- One of two half shells that join a landing leg to a crossbar. This is the half on which the screws' heads bear. 2000 a year.
- Datum: where the two tubes' axes cross. The parting plane, y = 0, holds both axes; this half fills y < 0.
- Leg: 22.225 mm tube, leaning 18° from upright, its top toward -x. It runs right through and has a 4.2 hole along y at the datum for an M4 x 35 bolt with a lock nut, 5 high.
- Crossbar: 25.4 mm tube toward -x. Its end is square, undrilled, and 19.3 from the datum.
- The other half takes two 3.5 x 16 thread-forming screws at x = -35, z = ±20.5.
- A level 2 g landing puts 230 N on the foot and pulls about 85 N along the crossbar. On rough ground both can double.
- Mud, spray and sun. It goes on from the side, round a leg that already stands.

Since the leg already stands, the joint closes round it from the side, as a shell in two halves. I mould it in PA6-GF30, which is stiff enough to clamp and doesn't corrode against the tubes.

The walls are 3 mm. Each half stops 0.3 mm short of the parting, so the screws close on the tubes and not on plastic. The leg is held over 44 mm and the M4 bolt fixes its height. The crossbar is gripped over 23 mm, from 19 to 42 mm out. A step inside stands 0.3 mm from its end and stops it moving toward the leg. Against the pull, 170 N at worst, only the grip holds it, and that has to be tested.

The bolt's boss stands 14.8 mm high. Two of them and the nut make 34.6 mm, which suits the 35 mm bolt. The screws' ears are 4.5 mm high with clearance holes, and run straight into the shell, which is 1.2 mm thicker there. The 3 mm web lies buried in the two and adds nothing. All of it drafts away from the parting, for a plain two-part mould, except the bolt's hole, which is straight but under 4 mm deep.

The model, in OpenSCAD:

```openscad
// Crossbar tee A.

$fn = 96;

DRAFT = 1.5;
SPLAY = 18;
LEG_D = 22.225;
BAR_D = 25.4;
TEE_WALL = 3;
TEE_GAP = 0.3;
TEE_L = 44;
TEE_BOSS = 14.8;
EAR = [8.6, 4.5, 3.9];  // outside, height and hole: under a 3.5 thread-forming screw's head
BAR_SEAT = 19;
BAR_EAR = [35, 20.5];
BAR_NECK = 42;

// A round pin from the origin along -y, which narrows by its draft.
module rod(d, length, draft = 0)
    rotate([90, 0, 0])
        cylinder(h = length, r1 = d / 2, r2 = d / 2 - length * tan(draft));

// A profile of (radius, x) points, revolved about x.
module turned_x(profile)
    rotate([0, 90, 0])
        rotate_extrude()
            polygon(profile);

// A sleeve's outside, with coned ends for draft.
module barrel(r, z0, z1)
    rotate_extrude()
        polygon([
            [0, z0 - 1], [r - 4, z0 - 0.6], [r - 0.8, z0], [r, z0 + 0.9],
            [r, z1 - 0.9], [r - 0.8, z1], [r - 4, z1 + 0.6], [0, z1 + 1]
        ]);

module at_bar_ears()
    for (s = [1, -1])
        translate([-BAR_EAR[0], 0, s * BAR_EAR[1]])
            children();

module bar_tee_room(reach = 40) {
    r = BAR_D / 2;
    rotate([0, -SPLAY, 0])
        cylinder(h = 2 * reach, d = LEG_D, center = true);
    turned_x([
        [0, 0], [9, 0], [r - 1.4, -BAR_SEAT + 0.3], [r, -BAR_SEAT],
        [r, -BAR_SEAT - reach], [0, -BAR_SEAT - reach]
    ]);
}

module tee_outside() {
    r = BAR_D / 2 + TEE_WALL;
    rotate([0, -SPLAY, 0])
        barrel(LEG_D / 2 + TEE_WALL, -TEE_L / 2 + 0.6, TEE_L / 2 - 0.6);
    turned_x([
        [0, 0], [12.4, 0], [r, -BAR_SEAT],
        [r, -BAR_EAR[0] + 4.5], [r + 1.2, -BAR_EAR[0] + 3.5],
        [r + 1.2, -BAR_EAR[0] - 3.5], [r, -BAR_EAR[0] - 4.5],
        [r, -BAR_NECK + 0.9], [r - 0.8, -BAR_NECK], [0, -BAR_NECK - 0.5]
    ]);
    at_bar_ears() rod(EAR[0], EAR[1], 1);
    rod(10.5, TEE_BOSS, DRAFT);
    translate([-BAR_EAR[0] - 1.5, -3, -BAR_EAR[1]])
        cube([3, 3, 2 * BAR_EAR[1]]);
}

difference() {
    intersection() {
        tee_outside();
        translate([-60, -30, -60])
            cube([120, 30 - TEE_GAP, 120]);
    }
    bar_tee_room();
    rotate([90, 0, 0])
        cylinder(h = 40, d = 4.2, center = true);
    at_bar_ears() rod(EAR[2] + 0.15, 20, 0.6);
}
```
